On a pair of locking pliers, this is the handle that the fingers pull. Datum: its pivot on the moving jaw, with the tool shut and X running back.
- Jaw: 7 mm thick, on a 5.88 mm rivet at the datum.
- Toggle link: 4.76 mm thick, on a 5.88 mm rivet at X 27.9, Y 12.7. When it has swung 63° from locked, its toe, 11.5 mm from that rivet, needs a stop here.
- Release lever: 9.6 mm wide at its 2.88 mm rivet, X 86.2, Y 12.5. Its nose needs a rest at X 60, Y 6.2. It enters from above. To free the tool it is pressed 15.4° toward this part, and needs room and a stop here.
- The hand squeezes with 300 N, 100 mm behind the link's rivet.
- Along the grip, the other handle's back is at Y 49; across both there, 60 mm at most.
- The screw's knob begins at X 159 and must stay free to turn.
- Bare hands, gloves, oil and damp. 300,000 a year at low cost.

Jaw, link and lever all sit inside this part, so it is a channel open toward the other handle, pressed from 1.9 mm C45, tumbled, then hardened and nickel-plated against the damp. Its round floor is kind to the fingers, and serves as the rest for the lever's nose and the stop for the link's toe. Behind the lever's rivet the walls are cut low, which gives the pressed lever room until its tail lands on the tail of this part. The press leaves the walls' cut edges sharp, and the fingertips curl over them. So the part is tumbled while the steel is still soft, until these edges have a radius of about 0.3 mm. The program draws them square and gives the radius as a note.

The width follows what it holds: 7.3 mm inside at the jaw, 5.8 mm at the link, 10.2 mm at the lever, and 16 mm outside at the grip's end. At the link a tighter fit would be welcome, but an inside radius of 1.5 thicknesses is already 2.85 mm, so 1 mm of side play stays.

The bending moment is greatest at the link's rivet, 300 N × 100 mm = 30 N·m. The channel is about 20 mm deep there. The two walls alone give a section modulus of 2 × 1.9 × 20² / 6 = 253 mm³, so 118 MPa; with the rivet's holes taken out it stays under 200 MPa.

The rounded tail ends 5 mm short of the knob.

CAD program (build123d, mm):

```python
"""Moving handle. The origin is on the adjusting screw's axis: the brief's datum, the pivot on the jaw, is at X -7.7, Y -39.4.
X runs back and Y toward the other handle."""

from functools import cache
from itertools import pairwise
from build123d import *

A2 = (-7.7, -39.4)
A3 = (20.2, -26.7)
LEVER_PIVOT = (78.5, -26.9)
LINK_HOLE = 6
LEVER_HOLE = 3
SHEET = 1.9
FORK = 5.55
WAIST = 4.8
GRIP = 7
TUBE = 8.2
MOVING_ROWS = ((-17, -54, -5, FORK, 4.8), (-7, -52.5, -5, FORK, 4.8), (3, -45.3, -5, FORK, 4.8), (8, -43.6, -5, FORK, 4.8),
               (10.5, -42.9, -5, WAIST, 4.75), (30, -37.6, -5, WAIST, 4.75), (50, -35.2, -5, 6.4, 6.3), (64, -36, -5, GRIP, 6.9),
               (90, -40.2, -5, GRIP, 6.9), (120, -43, -5, 8, 7.9), (148, -43.5, -5, 8, 7.9))
MOVING_SIDE = [(-16.7, -34.6, 7), (-12.6, -48.5, 7), (0.8, -42.8, 1), (4.8, -46.5, 0), (147, -46.5, 0), (147, -41.6, 0), (140, -37.6, 14),
               (106, -36.5, 50), (80, -22.3, 22), (62, -21.6, 100), (25, -17.8, 22)]
TAIL, TAIL_ROUND = 146, 12


def outline(corners):
    """A face with rounded corners."""
    with BuildSketch() as sketch:
        with BuildLine():
            FilletPolyline([c[:2] for c in corners], radius=[c[2] for c in corners], close=True)
        make_face()
    return sketch.face()


def blend(rows, step):
    """Rows at even steps, on curves that pass through the given rows and never overshoot them."""
    rates = [[(v - u) / (b[0] - a[0]) for u, v in zip(a, b)] for a, b in pairwise(rows)]
    slopes = [rates[0], *([2 * p * q / (p + q) if p * q > 0 else 0 for p, q in zip(a, b)] for a, b in pairwise(rates)), rates[-1]]
    length = rows[-1][0] - rows[0][0]
    count = round(length / step)
    for i in range(count + 1):
        x = rows[0][0] + length * i / count
        k = sum(row[0] < x for row in rows[1:-1])
        h = rows[k + 1][0] - rows[k][0]
        t = (x - rows[k][0]) / h
        yield [a + (b - a) * t * t * (3 - 2 * t) + h * t * (1 - t) * (p * (1 - t) - q * t)
               for a, b, p, q in zip(rows[k], rows[k + 1], slopes[k], slopes[k + 1])]


@cache
def trough(rows, wall=0):
    """The outside of a pressed channel or, with a wall, the room in it."""
    with BuildPart() as body:
        for x, low, high, half, radius in blend(rows, 2.5):
            with BuildSketch(Plane.YZ.offset(x)), Locations(((low + high) / 2, 0)):
                RectangleRounded(high - low - 2 * wall, 2 * (half - wall), radius - wall)
        loft()
    return body.part


rows = MOVING_ROWS
side = MOVING_SIDE
wall = SHEET
holes = [(A2, LINK_HOLE), (A3, LINK_HOLE), (LEVER_PIVOT, LEVER_HOLE)]
tail = TAIL
form = trough

with BuildPart() as part:
    extrude(outline(side), 2 * TUBE, both=True)  # cut edges are drawn square; tumble to a radius of about 0.3 before hardening
    if tail:
        with BuildSketch(Plane.XZ), Locations((tail - TAIL_ROUND, 0)):
            Ellipse(TAIL_ROUND, TUBE + 0.5)
            Rectangle(2 * tail, 3 * TUBE, align=(Align.MAX, Align.CENTER))
        extrude(amount=tail, mode=Mode.INTERSECT)
    add(form(rows), mode=Mode.INTERSECT)
    add(form(rows, wall), mode=Mode.SUBTRACT)
    for centre, diameter in holes:
        with Locations(centre):
            Hole(diameter / 2)

result = part.part
```
